- Clothes a stiff board that lies across the ends of a ring tray's padded rolls. Seen from above, so soft, matt and black.
- Datum: x = 0 on the end liner's face, pointing towards the rolls; z = 0 on the tray floor.
- Board: 130 x 13.5 x 1 mm, from x = 0.75 to 14.25 mm, back at z = 15.5 mm.
- A foam block under it, x = 0 to 10 mm, top at z = 15.5 mm, lets thin cloth bed in. The board's back must touch this block somewhere, to be glued.
- Rolls begin at x = 10.5 mm with their crowns at z = 15.5 mm, and need a light press to keep their ends down.
- Side liners are 131 mm apart, and no gap may show there.
- Thumbs press here with 10 N.
- Needed: 60,000 a year, fitted by hand.

Polyester velvet of 0.5 mm goes over the top and round both long edges, which makes a strip 15 mm wide and 2 mm thick with rounded edges.

The two turn-ins are 5 mm wide and do different jobs. The outer one, x = 0 to 5 mm, beds into the foam block. The inner one, x = 10 to 15 mm, lies past the block and presses the roll ends down by its own 0.5 mm. Between them 5 mm of bare board is left, all of it over the block, where it can be glued.

The cover is 131 mm long, so the velvet runs 0.5 mm past each end of the board and crushes against the side liners. That closes the gap without folded ends. The blank is a plain die-cut rectangle with straight folds.

The model, in CadQuery:

```python
"""End strip cover.

X runs along the strip and Y across it, both from its middle, which is at x = 7.5 mm in the brief.
z = 0 is the back of the board, 15.5 mm above the tray floor.
"""

import cadquery as cq

WIDTH = 145
VELVET = 0.5
TURN_IN = 5  # of the velvet, behind the board
WALL = 4
RIM = WALL + 2 * VELVET
BOARD = 1
COVERED = BOARD + 2 * VELVET
ROOM_W = WIDTH - 2 * RIM - 2 * COVERED
STRIP_W = 15


def wrap(width, thickness, length):
    """Velvet folded round a section that lies on z = 0; the turn-ins lie underneath."""
    outside = width + 2 * VELVET
    return (
        cq.Workplane("YZ", origin=(0, 0, thickness / 2))
        .slot2D(outside, thickness + 2 * VELVET)
        .slot2D(width, thickness)
        .extrude(length / 2, both=True)
        .cut(cq.Workplane("XY").box(length, outside - 2 * TURN_IN, 2 * VELVET))
    )


length = ROOM_W
width = STRIP_W

result = wrap(width - 2 * VELVET, BOARD, length)
```
